Branches and logs are sliced by four knives on the face of a crusher's disc at 1,941 rpm, and the wood advances 8 mm a turn. Each knife lies on a 1 mm shim in a pocket 201 mm long, 70 mm wide and 13 mm deep, with corners of 6.5 mm radius, whose length runs along a radius and is centred 177 mm from the axis; the cutting edge lies over the pocket's leading side and has to stand 2 mm out of the disc, 0.6 mm from fixed anvils, and behind that side a chip slot takes away the first 20 mm of the pocket's floor, while three 13 mm holes, 70 mm apart, lie at 44 mm. A knot can strike the edge with 8 kN, bark and green wood wear it, users swap and regrind it, and 1,200 are needed a year.

The edge must last in bark and knots and take regrinding, which calls for D2. It is milled soft, hardened in air, then ground on its seat, relief and bevel.

A thickness of 14 mm on the 1 mm shim brings the edge 2 mm out of the 13 mm pocket. The knife fills the pocket's 70 mm width, so a blow goes into the rear wall and doesn't shear the bolts. At speed it pulls outward with about 1 kg x 0.177 m x (203 rad/s)² = 7.3 kN. Three M12 bolts hold that, and at 200 mm long the knife has the pocket's end only 0.5 mm away if they slip.

The bevel is 38° and the relief 4° from the disc's face, which leaves a 34° wedge. At the inner end, 2 mm of feed in a quarter turn of 121 mm uses 1° of the relief. The bevel ends 18 mm back, still over the chip slot, so the whole shim lies against the flat seat. The countersinks start 4 mm below the edge and keep the bolt heads under the relieved face.

CAD program (FreeCAD, mm):

```python
"""Knife. The edge lies along x, on z = 0; the face toward the log falls away behind it."""

from math import radians, tan
import FreeCAD as App
import Part
from FreeCAD import Vector

SLOT_W, SINK_D = 13, 27  # clearance and countersink for ISO 10642 M12
KNIFE_L = 200
KNIFE_W = 70
KNIFE_T = 14
KNIFE_BEVEL, KNIFE_RELIEF = 38, 4  # both from the disc's face; the feed takes 1 degree of the relief at the knife's inner end
KNIFE_HEAD_SUNK = 4  # keeps the bolts' heads under the relieved face
KNIFE_BOLT_PITCH = 70
KNIFE_BOLT_BACK = 44
KNIFE_CORNER = 7
KNIFE_HOLES = [Vector(k * KNIFE_BOLT_PITCH, -KNIFE_BOLT_BACK, 0) for k in (-1, 0, 1)]

profile = [
    (0, 0),
    (-KNIFE_T / tan(radians(KNIFE_BEVEL)), KNIFE_T),
    (-KNIFE_W, KNIFE_T),
    (-KNIFE_W, KNIFE_W * tan(radians(KNIFE_RELIEF))),
]
points = [Vector(-KNIFE_L / 2, y, z) for y, z in profile]
knife = Part.Face(Part.makePolygon(points + points[:1])).extrude(Vector(KNIFE_L, 0, 0))

# the two upright edges at the back
corners = [e for e in knife.Edges if abs(e.tangentAt(e.FirstParameter).z) > 0.999]
knife = knife.makeFillet(KNIFE_CORNER, corners)

# 90 degree countersinks, open toward the relieved face
sink_h = (SINK_D - SLOT_W) / 2
head = Part.makeCylinder(SINK_D / 2, KNIFE_HEAD_SUNK)
sink = Part.makeCone(SINK_D / 2, SLOT_W / 2, sink_h, Vector(0, 0, KNIFE_HEAD_SUNK))
bore = Part.makeCylinder(SLOT_W / 2, KNIFE_T, Vector(0, 0, KNIFE_HEAD_SUNK + sink_h))
bolt = head.multiFuse([sink, bore])
for hole in KNIFE_HOLES:
    knife = knife.cut(bolt.translated(hole))

result = knife
Part.show(result)
```
